A small car runs out across a table on two toothed front wheels, each made of two of these discs laid face to face. The wheel turns freely on a 2 mm steel rod.

It is driven at 26 mm centres by a 32-tooth wheel of module 1, 20 degree pressure angle, 17 mm in radius over the tips. The car's weight pushes the two wheels into each other. Normally that is 0.3 N, but a hand on the car can raise it to about 12 N and put 16 N on the wheel.

Two 2.3 mm tapping screws, 4.5 long with 3.8 mm heads, join the pair from outside. A collar 5.2 mm in diameter keeps the wheel on the rod and runs against its outer face. An arm link runs against the inner face, so no screw may come through. Yearly need: 80,000.

The centre distance and the driving wheel fix this one at 20 teeth, 22 mm over the tips. I laser cut it from 2.5 mm plywood, and two sheets make a 5 mm wheel. That gives the screws enough thread and keeps their 4.5 mm length 0.5 mm inside the inner face.

Both sheets have the same 1.8 mm pilots, so one part serves as either half. The pilots lie on an 11 mm circle. There the heads clear the collar by 1 mm and the driving wheel's tips by 1.6 mm, and 2.1 mm of wood remains out to the tooth roots.

The centre hole is 2.3 mm and runs on the rod without a bush.

Since weight closes the mesh, the roots are 1.5 mm below the pitch circle. Flanks then meet before a tip can jam in a root.

The model, in CadQuery:

```python
"""Small disc."""

import math
import cadquery as cq

PLY = 2.5
PILOT = 1.8  # in both discs of a wheel: one sheet alone is too thin for a screw's thread
RUNNING_HOLE = 2.3  # for the 2 mm rods
MODULE = 1
SMALL_TEETH = 20
WHEEL_BACKLASH = 0.05  # off each wheel's teeth
WHEEL_DEDENDUM = 1.5  # in modules. The mesh is the arm's stop: the car's weight closes it with 0.3 N, flank on flank, and the tips stay 0.35 off the roots
SMALL_SCREW_CIRCLE = 11


def polar(r, degrees):
    return r * math.cos(math.radians(degrees)), r * math.sin(math.radians(degrees))


def gear_outline(module, teeth, backlash, shift=0, dedendum=1.25):
    """A gear with rounded tips, and a tooth on +x."""
    pressure = math.radians(20)
    pitch = module * teeth / 2
    base, root, tip = pitch * math.cos(pressure), pitch + module * (shift - dedendum), pitch + module * (shift + 1)
    start, end = max(base, root), tip - 0.12 * module

    def half(r):
        roll = math.acos(min(base / r, 1))
        thick = module * (math.pi / 2 + 2 * shift * math.tan(pressure)) - backlash
        return math.degrees(thick / (2 * pitch) + math.tan(pressure) - pressure - math.tan(roll) + roll)

    step, middle = 360 / teeth, (start + end) / 2  # a flank is the arc through three points of its involute
    gear = cq.Workplane("XY").moveTo(*polar(root, -half(start)))
    for a in (k * step for k in range(teeth)):
        if start > root:
            gear = gear.lineTo(*polar(start, a - half(start)))
        gear = (
            gear.threePointArc(polar(middle, a - half(middle)), polar(end, a - half(end)))
            .threePointArc(polar(tip, a), polar(end, a + half(end)))
            .threePointArc(polar(middle, a + half(middle)), polar(start, a + half(start)))
        )
        if start > root:
            gear = gear.lineTo(*polar(root, a + half(start)))
        gear = gear.threePointArc(polar(root, a + step / 2), polar(root, a + step - half(start)))
    return gear.close()


teeth = SMALL_TEETH
screw_circle = SMALL_SCREW_CIRCLE
centre = RUNNING_HOLE

disc = (
    gear_outline(MODULE, teeth, WHEEL_BACKLASH, dedendum=WHEEL_DEDENDUM)
    .extrude(PLY)
    .faces(">Z")
    .workplane(origin=(0, 0, 0))
    .pushPoints([(screw_circle / 2, 0), (-screw_circle / 2, 0)])
    .hole(PILOT)
    .faces(">Z")
    .workplane(origin=(0, 0, 0))
    .hole(centre)
)

result = disc
```
